The elbow of a robot arm turns on two ball bearings on one steel pin. This part keeps their inner rings apart, so that the pin's nut can clamp them without loading the balls.

- Bearings 6001 (12 × 28 × 8 mm) are seated from both sides of a forearm 44 mm wide, each flush with its side.
- Inner rings are 17.1 mm across at their faces.
- The pin is 11.98 mm in diameter and must slide through by hand.
- The housing's bore between the bearings is 25 mm and turns relative to this part.
- The M10 nut can clamp with up to 25 kN.
- 80 needed a year.

The bearings' inner faces are 44 − 2 × 8 = 28 mm apart, and the sleeve is 0.04 mm longer, 28.04 mm. Its end faces must be square, because they align the rings.

A length of 28 mm would have nothing in hand. The outer rings rest on the forearm's shoulders, also 28 mm apart, so if the sleeve is short, the nut pulls the inner rings against the balls. At 25 kN its 105 mm² of steel shorten by 25 000 × 28 / (105 × 210 000) = 0.03 mm. The extra 0.04 mm makes up for that. The forearm's own tolerance can be larger, so each sleeve is first turned overlong, then faced 0.03 to 0.05 mm longer than the distance measured between its forearm's shoulders.

The outside is 16.8 mm, just inside the rings' 17.1 mm faces, so it presses on the inner rings only and clears the housing by 4.1 mm. The bore is 12.2 mm, 0.1 mm clear of the pin all round, since the bearings do the locating. A 0.3 mm chamfer at each end leads the pin in.

That leaves 93 mm² at the chamfered ends. At 25 kN they carry 270 MPa, about the yield of 6061 aluminium. I turn it from 42CrMo4.

The model, in CadQuery:

```python
"""Elbow sleeve."""

import cadquery as cq

BEARINGS = {"684": (4, 9, 4), "688": (8, 16, 5), "698": (8, 19, 6), "6800": (10, 19, 5), "6801": (12, 21, 5), "6802": (15, 24, 5), "6803": (17, 26, 5), "6001": (12, 28, 8), "6202": (15, 35, 11)}
BEAM_HALF = 22
SQUEEZE = 0.04  # longer than the forearm's shoulders are apart, for what the nut shortens it; faced to 0.03 to 0.05 over the measured distance


def race_sleeve(name, half):
    """Lies between the inner rings of a pair of bearings and takes the nut's pull."""
    inside, outside, width = BEARINGS[name]
    return (
        cq.Workplane("XY")
        .circle(inside / 2 + 0.15 * (outside - inside))
        .circle(inside / 2 + 0.1)
        .extrude(half - width, both=True)
        .edges("%CIRCLE")
        .edges(cq.selectors.RadiusNthSelector(0))
        .chamfer(0.3)
    )


result = race_sleeve("6001", BEAM_HALF + SQUEEZE / 2)
```
